Between a servo motor and its holding brake stands one plate, which carries the rear shaft bearing. Heights are from the brake housing's face, positive toward the motor.
- Motor frame face at 10.5 mm and brake housing face at 0, both with 72.05 mm bores and an 80 mm square outline with notched corners.
- Four M5 motor mounting screws on a 90 mm circle, at 45° and its quarter turns, go in from behind through the corner notches.
- M4 screws: into the frame at (20.5, 35) mm and its quarter turns; from the housing at (−20.5, 35) mm and its quarter turns.
- Bearing 15 × 32 × 9 mm at 3.6 to 12.6 mm, free to slide, with a 1.6 mm wave spring behind it.
- Brake: 60 mm across, seat at −2 mm, three M3 screws on 52 mm at 60°, 180° and 300°, 2 Nm.
- Three 2.8 mm phase leads, 6 mm apart, pass at 0° and 31.5 mm radius, then turn outward.
- Two 1.1 mm brake leads, 6 mm apart, come forward from the brake at 0° and 34 mm radius, then turn outward behind the phase leads.
- Two thin sensor leads pass at 120°, 31.8 mm radius.
- 400 a year.

Bearing and brake must both sit on the motor's axis. The plate is milled from 6061 block in two set-ups. The bearing seat is bored with the front pilot, and the brake's 60.03 mm recess with the rear one. A 4 mm web with a 25 mm hole divides them; the wave spring rests on it and pushes the bearing forward.

The frame screws' heads sink 4.5 mm into the rear face, so the housing can close over them. The other four M4 holes are threaded through the full 10.5 mm.

For the phase and brake leads there is an 18 mm notch, open to the side and cut through both pilots. They span 14.8 mm, lie in it without threading and can rise straight out. The sensor leads get an 11 × 5.5 mm slot at 120°, midway between two brake screws. Brake torque loads each screw with only 2 / (3 × 0.026) = 26 N, so M3 threads 8 mm deep in aluminium are ample.

The model, in FreeCAD:

```python
"""Rear shield."""

import math

import FreeCAD as App
import Part
from FreeCAD import Vector

BREAK = 0.5  # edge break and lead-in
PITCH = {3: 0.5, 4: 0.7, 5: 0.8, 6: 1.0}  # ISO coarse threads
CLEAR = {3: 3.4, 4: 4.5, 5: 5.5, 6: 6.6}  # ISO 273 clearance holes
PILOT_PLAY = 0.03  # a spigot under its bore
MOUNT_PCD = 90
MOTOR_W, NOTCH_R, RIB_R = 80, 5.5, 4  # the corner notches centre on the mounting screws
SHIELD_T = 10.5
TIE_M, TIE_ALONG, TIE_OUT = 4, 20.5, 35  # screws in the corner ribs
TIE_HEAD_D = 7.5
TIE_HEAD_DEPTH = 4.5
MOTOR_PILOT_D = 72
SHIELD_FRONT_H, SHIELD_REAR_H, SHIELD_LIP_D, SHIELD_LIP_Z = 2.5, 3, 25, 2
BRAKE_SEAT_Z, BRAKE_SEAT_LEAD = -2, 0.2  # floor of the recess that centres the brake
LEAD_NOTCH_W = 18
LEAD_NOTCH_FLOOR = 28.5
WINDOW_R = 3.5
HALL_ANGLE, HALL_R, HALL_SLOT_L, HALL_SLOT_W = 120, 31.8, 11, 5.5  # way of the sensor leads
REAR_BEARING = (15, 32, 9)
BRAKE_D = 60
BRAKE_PCD = 52
BRAKE_M = 3
BRAKE_TAP = 8


def around(radius, angles):
    return [(radius * math.cos(math.radians(a)), radius * math.sin(math.radians(a))) for a in angles]


def circle_of(pcd, count, start=0):
    return around(pcd / 2, [start + 360 * k / count for k in range(count)])


def pinwheel(x, y):
    return [(x, y), (-y, x), (-x, -y), (y, -x)]


MOUNT_HOLES = circle_of(MOUNT_PCD, 4, 45)
CAP_HOLES, TIE_HOLES = pinwheel(-TIE_ALONG, TIE_OUT), pinwheel(TIE_ALONG, TIE_OUT)
BRAKE_HOLES = circle_of(BRAKE_PCD, 3, 60)


def bevelled(section):
    """The corners (diameter, z) of a half section, with its chamfers laid out."""
    corners = []
    for k, (d, z, *size) in enumerate(section):
        if not size:
            corners.append((d, z))
            continue
        for other in (section[k - 1], section[(k + 1) % len(section)]):
            share = size[0] / math.hypot((other[0] - d) / 2, other[1] - z)
            corners.append((d + (other[0] - d) * share, z + (other[1] - z) * share))
    return corners


def turned(section):
    points = [Vector(d / 2, 0, z) for d, z in bevelled(section)]
    face = Part.Face(Part.makePolygon(points + points[:1]))
    return face.revolve(Vector(0, 0, 0), Vector(0, 0, 1), 360)


def motor_body():
    side, notch = MOTOR_W / 2, MOUNT_HOLES[0][0] - NOTCH_R
    body = Part.makeBox(MOTOR_W, 2 * notch, SHIELD_T, Vector(-side, -notch, 0))
    body = body.fuse(Part.makeBox(2 * notch, MOTOR_W, SHIELD_T, Vector(-notch, -side, 0))).removeSplitter()

    def uprights(shape):
        edges = [e for e in shape.Edges if abs(e.CenterOfMass.z - SHIELD_T / 2) < 0.01]
        return [(e, max(abs(e.CenterOfMass.x), abs(e.CenterOfMass.y))) for e in edges]

    body = body.makeFillet(NOTCH_R, [e for e, reach in uprights(body) if reach < side - 1])
    return body.makeFillet(RIB_R, [e for e, reach in uprights(body) if reach > side - 0.01])


def lead_notch(height):
    box = Part.makeBox(LEAD_NOTCH_W, LEAD_NOTCH_W, 2 * height, Vector(LEAD_NOTCH_FLOOR, -LEAD_NOTCH_W / 2, -height))
    return box.makeFillet(WINDOW_R, [e for e in box.Edges if abs(e.CenterOfMass.z) < 0.01])


def hall_slot(height):
    r = HALL_SLOT_W / 2
    s = HALL_SLOT_L / 2 - r
    wire = Part.Wire([
        Part.LineSegment(Vector(-s, -r, 0), Vector(s, -r, 0)).toShape(),
        Part.Arc(Vector(s, -r, 0), Vector(s + r, 0, 0), Vector(s, r, 0)).toShape(),
        Part.LineSegment(Vector(s, r, 0), Vector(-s, r, 0)).toShape(),
        Part.Arc(Vector(-s, r, 0), Vector(-s - r, 0, 0), Vector(-s, -r, 0)).toShape(),
    ])
    slot = Part.Face(wire).extrude(Vector(0, 0, 2 * height))
    x, y = around(HALL_R, [HALL_ANGLE])[0]
    slot.Placement = App.Placement(Vector(x, y, -height), App.Rotation(Vector(0, 0, 1), HALL_ANGLE + 90))
    return slot


def drilled(shape, holes, z, diameter, depth):
    for x, y in holes:
        shape = shape.cut(Part.makeCylinder(diameter / 2, depth, Vector(x, y, z)))
    return shape


BRAKE_SEAT_D = BRAKE_D + PILOT_PLAY

end = SHIELD_T + SHIELD_FRONT_H
shield = motor_body()
shield = shield.fuse(turned([(0, -SHIELD_REAR_H), (MOTOR_PILOT_D, -SHIELD_REAR_H, BREAK), (MOTOR_PILOT_D, end, BREAK), (0, end)])).removeSplitter()
shield = shield.cut(turned([(0, -SHIELD_REAR_H), (BRAKE_SEAT_D + 2 * BRAKE_SEAT_LEAD, -SHIELD_REAR_H), (BRAKE_SEAT_D, BRAKE_SEAT_LEAD - SHIELD_REAR_H), (BRAKE_SEAT_D, BRAKE_SEAT_Z),
                            (SHIELD_LIP_D, BRAKE_SEAT_Z), (SHIELD_LIP_D, SHIELD_LIP_Z), (REAR_BEARING[1], SHIELD_LIP_Z), (REAR_BEARING[1], end - BREAK),
                            (REAR_BEARING[1] + 2 * BREAK, end), (0, end)]))
shield = shield.cut(lead_notch(end))
shield = shield.cut(hall_slot(end))
shield = drilled(shield, TIE_HOLES, 0, CLEAR[TIE_M], SHIELD_T)
shield = drilled(shield, TIE_HOLES, 0, TIE_HEAD_D, TIE_HEAD_DEPTH)
shield = drilled(shield, CAP_HOLES, 0, TIE_M, SHIELD_T)
shield = drilled(shield, BRAKE_HOLES, BRAKE_SEAT_Z, BRAKE_M, BRAKE_TAP)
shield = drilled(shield, BRAKE_HOLES, BRAKE_SEAT_Z, BRAKE_M - PITCH[BRAKE_M], BRAKE_TAP + 3 * PITCH[BRAKE_M])

result = shield.removeSplitter()
Part.show(result)
```
